Design the bar from which two restraint loops hang above a dog on a grooming table. It lies level between two posts 948 mm apart, axis to axis. Each end enters a socket made for a 20 x 20 mm section with 2 mm corners. The sockets' floors are 920 mm apart and their mouths 808 mm, and the user may set the posts a few millimetres off. A hand screw presses on one side face in each socket.

The loops end in bought snap hooks. A hook's claw is 5 mm thick and bends round at 6.25 mm inside radius. One loop hangs about 220 mm to each side of the middle, with a choice of neighbouring places, and must not wander along the bar. A dog may pull one hook with 300 N, up to 30 degrees across the table. The bar gets wet and is handled constantly. Annual need: 20,000.

The sockets fix the outside, so I use stock 304 stainless tube with a 1.5 mm wall, sawn and polished. At 910 mm long it leaves about 10 mm between the sockets' floors for posts set out of place.

For the hooks I mill eight slots in the underside, four on each side, 22 x 10 mm with round ends. Between them stand six bridges, 6 mm wide, and a claw goes through two neighbouring slots and round a whole bridge. The slots' 10 mm width lets the 5 mm claw swing across the table. Nothing sticks out, and the hooks can't wander.

The slots weaken the lower wall, so I check there. With 300 N at the innermost bridge, 192 mm from the middle, and the span taken from post to post, the moment is 59 N m. The slotted section's modulus is about 400 mm³, which gives 149 MPa. At 30 degrees the bending both ways adds up to about 180 MPa at a lower corner, against roughly 205 at yield.

The part in CadQuery (millimetres):

```python
"""Crossbar."""

import cadquery as cq

SQUARE = 20
SQUARE_R = 2
SQUARE_WALL = 1.5
BAR_L = 910
HOOK_X = 220
SLOT_L, SLOT_W, BRIDGE, SLOTS = 22, 10, 6, 4  # slots under the crossbar, for each hook
SIDES = (-1, 1)


def square_tube(length):
    inner = SQUARE - 2 * SQUARE_WALL
    bore = cq.Workplane("XY").box(length, inner, inner).edges("|X").fillet(SQUARE_R - SQUARE_WALL)
    return cq.Workplane("XY").box(length, SQUARE, SQUARE).edges("|X").fillet(SQUARE_R).cut(bore)


def slot_places():
    return [s * HOOK_X + (k - (SLOTS - 1) / 2) * (SLOT_L + BRIDGE) for s in SIDES for k in range(SLOTS)]


slots = (
    cq.Workplane("XY")
    .pushPoints([(x, 0) for x in slot_places()])
    .slot2D(SLOT_L, SLOT_W)
    .extrude(-SQUARE)
)

result = square_tube(BAR_L).cut(slots)
```
